- Caps one end of a stator tooth, so that the coil wound round it never touches iron.
- Datum: end face of the core, with distances out from the motor's axis.
- Tooth: 15 mm wide, from 51 to 69.5 mm. Twelve teeth, 30° apart. The core's bore, in which the rotor turns, is at 49 mm.
- A 3 mm hole in the core lies at 74.3 mm on the tooth's centre line.
- Paper slot liners stand 3 mm out of the core and need backing.
- Coil: builds up 3.5 mm deep at the bore end and 8.9 mm at the outer end, on a core 15.5 mm wide.
- A winding needle passes between neighbours and needs a 3.5 mm lane.
- At the rear, a circuit board rests on the caps 14 mm above the core.
- Winding at up to 140 °C; must be self-extinguishing.
- 24 per motor, 72,000 a year.

For 72,000 a year of a small shape that insulates, moulding in PBT-GF30 V0 fits the heat and the fire demand. The mould parts at the face that lies on the core.

A saddle 4.5 mm high lifts the wire over the liners' 3 mm ends, and its edges have a 1.5 mm radius for the wire to bend round. The deepest winding then reaches 4.5 + 8.9 = 13.4 mm, under cheeks 14 mm high that also carry the board.

The cheeks are 22.6 mm wide at the bore and 33.6 mm at the outer end. Each just covers the coil there and still leaves the needle its 3.5 mm between neighbours.

A foot with a tapered peg, 2.9 mm at its root, places the cap. In its 3 mm hole the peg is 0.1 mm loose and does not grip, so the winding fixture must keep the cap on the core until the first turns hold it. Two pockets, 2.5 mm deep, core out the thick saddle, so that it does not sink as it cools.

CAD program (build123d, mm):

```python
"""Tooth insulator. Caps one end of a tooth that points along +x: a saddle between two cheeks, which back the slot liners' ends, and a peg in the yoke."""

from build123d import *

TOOTH_W = 15
SHOE_AT = 51
YOKE_AT = 69.5
LINER_OVER = 3
SADDLE_R, SADDLE_POCKET, INSULATOR_DRAFT = 1.5, (17, 4, 2.5), 0.75
SADDLE_T = LINER_OVER + SADDLE_R
CHEEK_T, CHEEK_H, CHEEK_W = 1.8, 14, (22.6, 33.6)
PEG_D = 2.9
PEG_L = 4
PEG_AT = 74.3
PEG_FOOT = (77, 6, 2)
DOWN = (Align.CENTER, Align.CENTER, Align.MAX)

middle, (reach, foot_w, foot_t) = (SHOE_AT + YOKE_AT) / 2, PEG_FOOT
with BuildPart() as cap:
    with BuildSketch(Plane.YZ.offset(middle)) as saddle:
        Rectangle(TOOTH_W, SADDLE_T, align=(Align.CENTER, Align.MIN))
        fillet(saddle.vertices().group_by(Axis.Y)[-1], SADDLE_R)
    extrude(amount=(YOKE_AT - SHOE_AT + CHEEK_T) / 2, both=True)
    for x, width in zip((SHOE_AT - CHEEK_T / 2, YOKE_AT + CHEEK_T / 2), CHEEK_W):
        with BuildSketch():
            with Locations((x, 0)):
                RectangleRounded(CHEEK_T, width, 0.5)
        extrude(amount=CHEEK_H, taper=INSULATOR_DRAFT)
    with BuildSketch():
        with Locations((reach, 0)):
            RectangleRounded(reach - YOKE_AT - CHEEK_T / 4, foot_w, 0.5, align=(Align.MAX, Align.CENTER))
    extrude(amount=foot_t, taper=INSULATOR_DRAFT)
    with Locations((PEG_AT, 0, 0)):
        Cone(PEG_D / 2 - 0.1, PEG_D / 2, PEG_L, align=DOWN)
    with BuildSketch():
        with Locations((middle, -TOOTH_W / 5), (middle, TOOTH_W / 5)):
            RectangleRounded(*SADDLE_POCKET[:2], 1)
    extrude(amount=SADDLE_POCKET[2], taper=2 * INSULATOR_DRAFT, mode=Mode.SUBTRACT)

result = cap.part
```
